Drinks spilled on a serving robot collect in a dish of 2.4 mm ABS sheet, and this part leads them from the dish's 5.5 mm drain hole into a silicone hose. The hose has a 7 mm bore and a 9 mm outside, hangs straight down from just below the dish, and is held by a spring band 6 mm wide. Nothing may stand up inside the dish, and no liquid may creep out between sheet and part, as electronics lie below. The next plate, with an opening for the hose, is 21.6 mm under the sheet. It meets sugar, fruit acid and cleaning agents; the load is only the hose's own weight and a tug during service. Needed: 30 a year.

The part fits wholly under the sheet, so that no rim keeps liquid in the dish. A flange 16 mm across and 2 mm thick is bonded round the hole; the wide ring of adhesive is both seal and fastening.

The bore is 5.5 mm, the same as the hole, so no step holds liquid back. The tube is 7.2 mm outside. It stretches the 7 mm hose by 0.2 mm, and the band clip does the rest. A 0.4 mm chamfer helps the hose on.

The tube is 14 mm long below the flange, over twice the clip's width, and the whole part ends 5.6 mm above the next plate. Its wall of 0.85 mm would be weak in a print, but is sound in 6061 turned from bar. Acid drinks attack aluminium slowly, so the drain should be rinsed after a spill.

The model, in CadQuery:

```python
"""Drain spigot."""

import cadquery as cq

DRAIN_BORE = 5.5
DRAIN_L = 16
DRAIN = [
    (DRAIN_BORE / 2, -DRAIN_L),
    (3.6 - 0.4, -DRAIN_L),
    (3.6, -DRAIN_L + 0.4),
    (3.6, -2),
    (8, -2),
    (8, 0),
    (DRAIN_BORE / 2, 0),
]

spigot = cq.Workplane("XZ").polyline(DRAIN).close().revolve(360, (0, 0, 0), (0, 1, 0))

result = spigot
```
